- First gear on five small motors in a robot vacuum: two wheel drives, two side brushes, one roller.
- Shaft: steel, 2.00 +0/−0.01 mm, its end chamfered 0.2 mm and 7.6 mm from the motor's face. The rear end of the shaft can stand on an anvil.
- Mating gears: module 0.5, 20°, profile shift −0.4, face 4 mm, starting 2.6 to 2.8 mm from the motor's face. Either 50 teeth at 15.0 mm centres or 64 teeth at 18.5 mm.
- The motor is mounted with the pinion already on, through a 6.55 mm hole.
- Worst torque: 0.03 N·m, at a roller stall. Up to 7,200 rpm, greased, both directions.
- 150,000 a year.

Centres of 15.0 and 18.5 mm at module 0.5 both give ten teeth, so one pinion serves all five motors. A profile shift of +0.4 matches the wheels and strengthens the small teeth. The tips measure 6.25 mm and pass the 6.55 mm hole.

It is free-cutting brass: turned, drilled, bored and reamed from bar, then hobbed. The length of 5 mm covers the 4 mm face in either position.

The bore is 1.98 mm over only the last 2 mm. There it must be reamed to +0/−0.01 mm, for a bore 0.01 mm wider would leave the thinnest shaft no grip. Even at the least interference, 0.01 mm, the brass yields a little at the bore. The shaft's chamfer leaves 1.8 mm of grip. With 100 MPa of pressure left it holds 100 × 11.3 mm² × 0.15 × 1 mm = 0.17 N·m, over five times the need. A grip along all 5 mm would take 2.7 times the pressing force. The first 3 mm are bored to 2.03 mm and guide the shaft in straight.

The model, in build123d:

```python
"""Pinion. z = 0 is its end toward the motor, 2.6 mm from the motor's face."""

import math
from functools import cache
from build123d import *

SIDES = (1, -1)  # left, right
DRAFT = 0.6  # degrees, for moulded walls; this part has none
LEAD = 0.4  # lead-in chamfers, unless a call gives its own
MOTOR_PINION = (0.5, 10, 0.4)
BACKLASH = 0.07
PINION_L = 5
MOTOR_SHAFT = 2
PINION_BORE, PINION_SEAT = MOTOR_SHAFT - 0.02, 2  # a press fit on the motors' standard shaft, 2 +0/-0.01, kept short so that it goes on with about 500 N
PINION_PILOT = MOTOR_SHAFT + 0.03  # the rest of the bore, which guides the shaft in


def sin(angle):
    return math.sin(math.radians(angle))


def cos(angle):
    return math.cos(math.radians(angle))


def tan(angle):
    return math.tan(math.radians(angle))


def polar(length, angle, start=(0, 0)):
    return start[0] + length * cos(angle), start[1] + length * sin(angle)


def tip_radius(gear):
    module, count, shift = gear
    return module * (count / 2 + shift + (0.85 if count <= 10 else 1))


def root_radius(gear):
    module, count, shift = gear
    return module * (count / 2 + shift - 1.25)


def outline(*points):
    anticlockwise = sum(a[0] * b[1] - a[1] * b[0] for a, b in zip(points, points[1:] + points[:1])) > 0
    with BuildSketch() as s:
        Polygon(*(points if anticlockwise else points[::-1]), align=None)
    return s.sketch


@cache
def teeth(gear):
    """Spur teeth of 20 degrees; one tooth lies on +X."""
    module, count, shift = gear
    pitch, tip, root = module * count / 2, tip_radius(gear), root_radius(gear)
    base = pitch * cos(20)
    involute = lambda r: math.tan(math.acos(base / r)) - math.acos(base / r)
    half = lambda r: math.degrees((module * (math.pi / 2 + 2 * shift * tan(20)) - BACKLASH) / (2 * pitch) + involute(pitch) - involute(max(r, base)))
    low = max(root, base) if base - root > 0.1 else root
    edges = []
    for k in range(count):
        at = 360 * k / count
        for s in SIDES:
            edges.append(Edge.make_three_point_arc(*(polar(r, at + s * half(r)) for r in (low, (low + tip) / 2, tip))))
            if low > root:
                edges.append(Edge.make_line(polar(root, at + s * half(low)), polar(low, at + s * half(low))))
        edges.append(Edge.make_line(polar(tip, at - half(tip)), polar(tip, at + half(tip))))
        edges.append(Edge.make_line(polar(root, at + half(low)), polar(root, at + 360 / count - half(low))))
    with BuildSketch() as s:
        make_face(edges)
    return s.sketch


CUT = Mode.SUBTRACT


def pad(sketch, z0, z1, draft=DRAFT, mode=Mode.ADD):
    """Extrudes a sketch from z0 to z1; it narrows toward z1."""
    way = math.copysign(1, z1 - z0)
    solids = extrude(sketch, abs(z1 - z0), dir=(0, 0, way), mode=Mode.PRIVATE).solids()
    if draft:
        solids = [s.draft([f for f in s.faces() if abs(f.normal_at().Z) < 0.5], Plane((0, 0, 0), z_dir=(0, 0, way)), draft) for s in solids]
    add([s.moved(Pos(0, 0, z0)) for s in solids], mode=mode)


def turned(*profile, mode=Mode.ADD):
    """Revolves a profile of (radius, z) about Z."""
    add(revolve(outline(*profile).moved(Rot(90, 0, 0)), Axis.Z, mode=Mode.PRIVATE), mode=mode)


def bore(d, z0, z1, draft=0.0, lead=LEAD):
    """A hole from its mouth at z0 to z1."""
    r, way = d / 2 - abs(z1 - z0) * tan(draft), math.copysign(1, z1 - z0)
    turned((0, z0), *([(d / 2 + lead, z0), (d / 2, z0 + way * lead)] if lead else [(d / 2, z0)]), (r, z1), (0, z1), mode=CUT)


with BuildPart() as p:
    pad(teeth(MOTOR_PINION), 0, PINION_L, 0)
    bore(PINION_BORE, 0, PINION_L, lead=0)
    bore(PINION_PILOT, 0, PINION_L - PINION_SEAT, lead=0.15)

result = p.part
```
